Design the rim for a model-size robot car's wheel; 8,000 a year go on this car and more on others. It fits a 12 mm hexagon, 6 mm long, whose end lies in the wheel's middle plane, and is held from outside by an M4 x 10 screw with a 9 mm washer; 7.5 mm of thread lies behind the hexagon's end. It carries a 26 mm wide rubber tyre. The tyre's beads, 48.6 mm in bore and 23 mm over their outer sides, are drawn on from the inboard side and glued, and above them it needs lips 53 mm in diameter. The drive brings up to 0.44 N m, and the wheel about 10 N.

This quantity pays for a mould, and ABS moulds cleanly and bonds well to the glued tyre. The barrel is 26 mm wide, and its wall under the seat thins with the bore's draft from 1.8 mm at the outer end to 1.5 mm at the inboard end. Its 49.6 mm seat stretches the beads by 2 percent, and 1.5 mm lips hold them sideways. The inboard lip has a 0.9 mm chamfer, because the tyre is drawn over it. The well between the lips is an undercut, so two slides form it.

The hub's socket is 12.2 mm across flats and 5 mm deep. The hexagon is 6 mm long, so it seats on the floor and not on the rim's edge. The floor is 2.5 mm thick. With a 0.8 mm washer, that leaves 6.7 mm of the screw in the 7.5 mm thread.

The hub's face therefore lies 10.5 mm inside the outer face, and ten dished spokes, 3 mm thick at the barrel, bridge the difference. They widen outward from the hub and are filleted where they meet the barrel.

CAD program (CadQuery, mm):

```python
"""Rim. Its outer face looks to +z."""

import cadquery as cq
from math import cos, hypot, radians, tan

M4_CLEAR = 4.3
LEAD_IN = 0.3
TYRE_W = 26

DRAFT = 1
RIM_LIP_R, RIM_LIP_T, RIM_SEAT_R, RIM_INNER_R, RIM_DRAFT, RIM_BLEND = 26.5, 1.5, 24.8, 23, 0.3, 0.4
RIM_LEAD_IN = 0.9  # on the inboard lip, over which the tyre goes on
HUB_FLOOR, HUB_FACE, HUB_FACE_R, HUB_R, SOCKET_AF, HUB_SOCKET_L = 0, 2.5, 4.8, 8.6, 12.2, 5
SPOKES, SPOKE_TIP_W, SPOKE_ROOT_W, SPOKE_T, SPOKE_BLEND = 10, 4.2, 3, 3, 0.6
DISH_FRONT = [(20, TYRE_W / 2), (13, 10.4), (HUB_FACE_R, HUB_FACE)]
DISH_BACK = [(20, TYRE_W / 2 - SPOKE_T), (14, 7.5), (7.2, HUB_FLOOR)]


def dish_section():
    """The half section that hub and spokes are cut from."""
    face, buried = TYRE_W / 2, (RIM_INNER_R + RIM_SEAT_R) / 2
    return (
        cq.Workplane("XZ")
        .moveTo(*DISH_BACK[0])
        .lineTo(buried, face - SPOKE_T)
        .lineTo(buried, face)
        .lineTo(*DISH_FRONT[0])
        .threePointArc(DISH_FRONT[1], DISH_FRONT[2])
        .lineTo(0, HUB_FACE)
        .lineTo(0, HUB_FLOOR)
        .lineTo(*DISH_BACK[-1])
        .threePointArc(DISH_BACK[1], DISH_BACK[0])
        .close()
    )


face, well, hub_end = TYRE_W / 2, TYRE_W / 2 - RIM_LIP_T, HUB_FLOOR - HUB_SOCKET_L
slope = tan(radians(DRAFT))

# hub and spokes, cut to the dish
rim = cq.Workplane(obj=cq.Solid.makeCone(HUB_R - face * slope, HUB_R, face))
spoke = (
    cq.Workplane("XY", origin=(0, 0, face))
    .polyline([
        (HUB_FACE_R + 1, -SPOKE_ROOT_W / 2),
        (RIM_SEAT_R, -SPOKE_TIP_W / 2),
        (RIM_SEAT_R, SPOKE_TIP_W / 2),
        (HUB_FACE_R + 1, SPOKE_ROOT_W / 2),
    ])
    .close()
    .extrude(-face, taper=DRAFT)
)
for i in range(SPOKES):
    rim = rim.union(spoke.rotate((0, 0, 0), (0, 0, 1), i * 360 / SPOKES))
rim = rim.intersect(dish_section().revolve(360, (0, 0, 0), (0, 1, 0)))

# inboard end of the hub, with its hex socket
hub_r = HUB_R - (face - HUB_FACE) * slope
hub_l = HUB_FACE - hub_end
rim = rim.union(
    cq.Workplane(obj=cq.Solid.makeCone(hub_r - hub_l * slope, hub_r, hub_l, cq.Vector(0, 0, hub_end)))
)
mouth_af = SOCKET_AF + 2 * HUB_SOCKET_L * tan(radians(DRAFT / 2))
socket = (
    cq.Workplane("XY", origin=(0, 0, hub_end))
    .polygon(6, mouth_af / cos(radians(30)))
    .extrude(HUB_SOCKET_L, taper=DRAFT / 2)
)
rim = rim.cut(socket)
rim = rim.faces("<Z").edges("%LINE").chamfer(LEAD_IN)
rim = rim.faces("<Z").workplane(origin=(0, 0, 0)).hole(M4_CLEAR)

barrel = (
    cq.Workplane("XZ")
    .polyline([
        (RIM_INNER_R, face),
        (RIM_LIP_R - LEAD_IN, face),
        (RIM_LIP_R, face - LEAD_IN),
        (RIM_LIP_R, well),
        (RIM_SEAT_R, well),
        (RIM_SEAT_R, -well),
        (RIM_LIP_R, -well),
        (RIM_LIP_R, RIM_LEAD_IN - face),
        (RIM_LIP_R - RIM_LEAD_IN, -face),
        (RIM_INNER_R + RIM_DRAFT, -face),
    ])
    .close()
    .revolve(360, (0, 0, 0), (0, 1, 0))
    .edges("%CIRCLE")
    .filter(lambda edge: abs(edge.radius() - RIM_SEAT_R) < 0.01)
    .fillet(RIM_BLEND)
)
rim = rim.union(barrel)


def at_spoke_end(edge):
    """Whether the edge is a corner between a spoke's side and the barrel."""
    c = edge.Center()
    return face - SPOKE_T + 1 <= c.z <= face - 1 and abs(hypot(c.x, c.y) - RIM_INNER_R) < RIM_DRAFT


rim = rim.edges().filter(at_spoke_end).fillet(SPOKE_BLEND)

result = rim
```
